- This wall closes the front end of a welded vehicle frame, and forms the back of the control cabinet.
- Datum: vehicle centreline and the ground. The side skins are at x = ±1,246 mm, the floor's underside at z = 300, the deck plate's underside at z = 835.
- Behind it end a central 180 x 180 x 8 tube (centre z = 745), which is the duct for the signal cables, and two 100 x 180 side tubes against the skins, which should stay shut. Cross tubes behind it reach down to z = 735.
- A control panel of about 11 kg hangs on its front by four M6 screws at x = 315 and 1,025, z = 400 and 720.
- Spray and road dirt reach the rear face.
- 30 a year.

One flat sheet can do all of this, so I laser-cut it from 3 mm S235 and weld it in. It measures 2,492 x 535 mm and fills the space between skins, floor and deck. It has no folds, because the tubes, skins and floor welded to it hold it on every side.

The duct needs a mouth. A 140 mm square window with 20 mm corner radii lies on the tube's centre. The tube is 164 mm wide inside, so the sheet laps its end by 20 mm all round: 8 mm on the wall and 12 mm inside it. The side tubes get no opening, and the sheet closes them.

Four 6.6 mm holes take the panel's screws. The upper ones are 15 mm below the cross tubes, enough for an M6 nut behind the sheet. 11 kg on four screws is little for 3 mm steel.

CAD program (OpenSCAD, mm):

```openscad
// Front bulkhead, seen from the front.
//
// x runs from the vehicle's centreline, y is the height above the ground (the brief's z), and the front face lies on z = 0.

$fn = 96;

WIDTH = 2500;
DECK_Z = 840;
SKIRT_Z = 300;
// thicknesses: deck plate, side skins, this wall
DECK_T = 5;
SKIN = 4;
PANEL = 3;
FRAME_TOP = DECK_Z - DECK_T;
INNER_X = WIDTH / 2 - SKIN;
CLEAR_M6 = 6.6;  // ISO 273 clearance hole
SPINE = [180, 180, 8];
SPINE_MOUTH = 140;
CONTROL_AT = [670, 560];
CONTROL_SCREWS = [710, 320];

function corners(size, at = [0, 0]) =
    [for (i = [-1, 1], j = [-1, 1]) [at[0] + i * size[0] / 2, at[1] + j * size[1] / 2]];

module round_holes(points, d) {
    for (p = points)
        translate(p)
            circle(d = d);
}

// Rounded openings
module windows(points, size, r = 6) {
    for (p = points)
        translate(p)
            offset(r = r)
                square([size[0] - 2 * r, size[1] - 2 * r], center = true);
}

screws = corners(CONTROL_SCREWS, CONTROL_AT);

module bulkhead() {
    translate([0, 0, -PANEL])
        linear_extrude(height = PANEL)
            difference() {
                translate([-INNER_X, SKIRT_Z])
                    square([2 * INNER_X, FRAME_TOP - SKIRT_Z]);
                windows([[0, FRAME_TOP - SPINE[1] / 2]], [SPINE_MOUTH, SPINE_MOUTH], 20);
                round_holes(screws, CLEAR_M6);
            }
}

bulkhead();
```
